Under the robot's chassis hangs a rectangular tube that holds its safety leg, a solid bar 19.05 mm square on the middle line. Two of these parts, at 16 mm either side of the middle, join tube to chassis. Datum: y rearward from the axle, z from the floor.

Above is a flat tray, 3 mm thick, underside at z 110, with M4 clearance holes at y ±52. Below is the tube's roof, 2.8 mm thick. It passes through z 93 at y 0 and slopes down 4° towards the front, where it ends at y −36. Its M4 clearance holes lie at −24 and 40 along the slope.

When the robot falls forward, the floor lifts the leg's tip at y −201 with an estimated 630 N. The leg then levers up against the roof's front edge with about 1,480 N, shared by both parts. It must not let the roof bulge there. 60 a year, indoors.

Tray and roof are 4° apart, so the part is a wedge. I cut it by laser from 12.7 mm 6061 plate, standing on edge: the outline then gives the slope for nothing, and the holes are drilled square to each face.

It runs from y −60 to 60. It is 19.5 mm high over the tube's mouth and 12.8 mm at the back, and so backs the roof right up to the front edge. Ahead of the mouth it tapers to a 12 mm nose under the tray.

The leg bears on the roof between the two parts, whose inner faces are 19.3 mm apart. As the bar is stiff and flat, its corners do the pressing, within 0.5 mm of those faces, so the roof can't bulge between them. It passes 740 N to each part in shear: even over only 2.8 mm of its length that is 740 / (2.8 × 2.8) = 94 MPa, and the tube's 6061-T6 yields at about 160 MPa.

The upward load tries to peel the tube off at the rear screws. About the mouth that is 630 × 165 / 76 = 1,370 N, or 685 N for each M4 screw: 78 MPa in its thread. All four holes run from edge to edge and are tapped M4, so 12 mm screws get about 9 mm of thread from both sides and no nuts are needed.

The model, in FreeCAD:

```python
"""Boom hanger. A wedge between the tray and the tube (the boom), which also backs the tube's roof beside the safety leg."""

import math
import FreeCAD as App
import Part
from FreeCAD import Vector


def corners(x, y):
    return [(x, y), (-x, y), (-x, -y), (x, -y)]


def Pos(x, y, z=0):
    return App.Placement(Vector(x, y, z), App.Rotation())


WHEEL_R = 180
AXLE_Z = WHEEL_R
TRAY_Z = 70
BOOM_ENDS = (-36, 320)
BOOM_Z = 93
BOOM_SLOPE = 4
HANGER_X, HANGER_Y, HANGER_T, HANGER_NOSE = 16, 60, 12.7, 12
HANGER_SCREWS, BOOM_SCREWS = corners(HANGER_X, 52), [(way * HANGER_X, y) for way in (1, -1) for y in (-24, 40)]  # through the tray; through the roof
BOTTOM_TRAY = Pos(0, 0, AXLE_Z - TRAY_Z)
BOOM_ROOF = App.Placement(Vector(0, 0, BOOM_Z), App.Rotation(Vector(1, 0, 0), BOOM_SLOPE))
HANGER_TAPS = [BOTTOM_TRAY * Pos(0, y) for x, y in HANGER_SCREWS if x > 0] + [BOOM_ROOF * Pos(0, y) for x, y in BOOM_SCREWS if x > 0]

top, roof = BOTTOM_TRAY.Base.z, [(y, BOOM_Z + y * math.tan(math.radians(BOOM_SLOPE))) for y in (BOOM_ENDS[0], HANGER_Y)]
profile = [(-HANGER_Y, top), (-HANGER_Y, top - HANGER_NOSE), *roof, (HANGER_Y, top)]
points = [Vector(-HANGER_T / 2, y, z) for y, z in profile]
hanger = Part.Face(Part.makePolygon(points + points[:1])).extrude(Vector(HANGER_T, 0, 0))

drill = Part.makeCylinder(2, 2 * HANGER_Y, Vector(0, 0, -HANGER_Y))
for tap in HANGER_TAPS:
    hanger = hanger.cut(drill.transformed(tap.toMatrix()))

result = hanger
Part.show(result)
```
